Behind a motor's rear bearing an encoder disc of glass, 26 mm across, spins in a round recess 44 mm wide and 5 mm deep. The recess's floor is the datum. The disc lies between 3.5 and 4.5 mm above it, on a hub whose boss is 11.5 mm across and whose flange, 18 mm across, starts at 2.3 mm. A circuit board must stand with its underside at 7 mm.

Three M2 screws clamp the board down into the bracket, at 90, 210 and 330° on a 39 mm circle. Two 2 mm dowels in the bracket, at 150 and 300° on the same circle, locate the board. What's needed is the piece between bracket and board: it sets the height, and it keeps dust and bearing grease off the disc at about 105 °C. It goes in before the disc does. Yearly number: 30,000.

One moulding can be both spacer and dust wall. PBT with 30 % glass stays stiff enough at 105 °C for the board's height to hold under the screws.

It is a cup 7 mm high with walls and floor of about 1.4 mm. The foot is 43.8 mm across, so it centres in the recess with 0.1 mm a side. The floor's opening is 14 mm. Only the hub's boss passes through it, with 1.25 mm a side, and the flange, 0.9 mm above the floor, overlaps the floor by 2 mm all round. An opening of 22 mm would still end 2 mm inside the disc's rim, but between the hub's 18 mm flange and the opening's edge, a ring of glass 2 mm wide would lie open to grease from below.

Five bosses of 4.4 mm rise to the board and stay over 4 mm clear of the disc. Their holes are 2.4 mm, loose on screws and dowels alike, so the dowels alone place the board.

The gate would leave a stub on the rim and push the cup off centre. A flat 0.8 mm deep gives it room: a stub of 0.5 mm still clears the recess by 0.4 mm.

The part in CadQuery (millimetres):

```python
"""Encoder base. A dust wall round the disc, with a floor that keeps grease away; it is piloted in the bracket's recess."""

import math
import cadquery as cq

RECESS_D = 44
BASE_H, BASE_WALL, BASE_BORE_D, BASE_BOSS_D = 7, 1.4, 14, 4.4  # the bore passes the hub's boss only, so that the hub's flange overlaps the floor
BASE_D, GATE_FLAT_DEPTH = RECESS_D - 0.2, 0.8  # the flat keeps the gate's vestige, 0.5 at most, off the recess's wall
BOARD_PCD = 39
BOARD_DOWEL_ANGLES = (150, 300)
M2_CLEAR_D = 2.4


def polar(radius, angle):
    return radius * math.cos(math.radians(angle)), radius * math.sin(math.radians(angle))


BOARD_SCREWS = [polar(BOARD_PCD / 2, angle) for angle in (90, 210, 330)]
BOARD_DOWELS = [polar(BOARD_PCD / 2, angle) for angle in BOARD_DOWEL_ANGLES]


def base_body(inset, z, height, draft=1):
    """The base in plan: round, with a flat on +x for its gate. It narrows from z by the draft angle."""
    radius = BASE_D / 2 - inset
    flat = radius - GATE_FLAT_DEPTH
    lean = abs(height) * math.tan(math.radians(draft))
    beyond_flat = (
        cq.Workplane("XZ", origin=(0, 0, z))
        .polyline([(flat, 0), (BASE_D, 0), (BASE_D, height), (flat - lean, height)])
        .close()
        .extrude(BASE_D, both=True)
    )
    return cq.Workplane("XY", origin=(0, 0, z)).circle(radius).extrude(height, taper=draft).cut(beyond_flat)


room = base_body(BASE_WALL, BASE_H, BASE_WALL - BASE_H).faces("<Z").edges().fillet(0.5)
bore = cq.Workplane(obj=cq.Solid.makeCone(BASE_BORE_D / 2, BASE_BORE_D / 2 + 0.05, BASE_WALL))
bosses = (
    cq.Workplane("XY")
    .pushPoints(BOARD_SCREWS + BOARD_DOWELS)
    .circle(BASE_BOSS_D / 2)
    .extrude(BASE_H, taper=1)
)
holes = (
    cq.Workplane("XY", origin=(0, 0, BASE_H))
    .pushPoints(BOARD_SCREWS + BOARD_DOWELS)
    .circle(M2_CLEAR_D / 2)
    .extrude(-BASE_H, taper=0.6)
)

result = base_body(0, 0, BASE_H).cut(room).cut(bore).union(bosses).cut(holes)
```
